A drone's computer module gives off 4 W and needs cooling by a small blower that is already chosen. Take the blower's outlet face as x = 0, x along the air stream, and heights from the module's flat lid, in mm.

The lid is 18 wide and reaches from x -29.5 to 14.5. The blower, 30 x 30 x 7, stands over its rear part with its underside at height 1.5. The blower should press your part onto the lid, to which it is also glued. Its outlet is 17 wide and opens from height 2.3 to 7.7. Two of its spacers, 4 across, stand at x -2.5 and -27.5, 12.5 off the centre line on opposite sides. The hall's air is at room temperature, and every gram counts in flight. 2,000 a year.

The air stream is only 17 mm wide and 5.4 mm high, so the surface has to come from many thin fins. There are 13, each 0.3 mm thick, 14 mm long and 5.5 mm tall, with 0.9 mm between them. That gives 2 × 13 × 14 × 5.5 = 2,000 mm². At an assumed 50 W/m²K, 4 W warms them by about 40 K, which needs a test.

Fins this thin and close are hard to extrude. The blank is therefore sawn from a stepped aluminium 6063 extrusion, and the fins are skived up from its thicker part and anodised.

The base is 1.5 mm thick under the fins and 15 mm wide, inside the lid and clear of the spacers. It runs on 14 mm behind the fins as a flat tail, 1 mm thick. The tail also gathers heat from more of the lid. At the base's full 1.5 mm it would fill the gap under the blower exactly, which leaves no room for the heat-conducting glue and gives no sure press: 0.1 mm too little leaves the tail clear of the blower, and 0.1 mm too much lifts the blower off its spacers. So the tail is thinner, and a strip of soft foam 0.8 mm thick and 5 mm wide is laid across it, against the step. Over 0.1 mm of glue, the blower squeezes the foam to 0.4 mm and presses the sink down, and 0.1 mm more or less still leaves the foam squeezed. Against the step it presses near the middle of the base, so the finned end doesn't lift. The fins begin 0.5 mm from the outlet and end with the lid.

The model, in CadQuery:

```python
"""Heat sink. x = 0 is the middle of the fins, 7.5 mm past the blower's outlet face; z = 0 is the underside, on the lid."""

import cadquery as cq

STANDING = (True, True, False)
SINK = (14, 15, 7)
SINK_BASE = 1.5
FIN_T = 0.3
FIN_PITCH = 1.2
FINS = 13
SINK_TAIL = 14  # the base runs on under the blower
TAIL_T = 1  # leaves 0.5 mm under the blower for the glue and a strip of soft foam

tail = (
    cq.Workplane("XY")
    .center(-SINK_TAIL / 2, 0)
    .box(SINK[0] + SINK_TAIL, SINK[1], TAIL_T, centered=STANDING)
)
base = cq.Workplane("XY").box(SINK[0], SINK[1], SINK_BASE, centered=STANDING)
fins = (
    cq.Workplane("XY")
    .rarray(1, FIN_PITCH, 1, FINS)
    .box(SINK[0], FIN_T, SINK[2], centered=STANDING)
)

result = tail.union(base).union(fins)
```
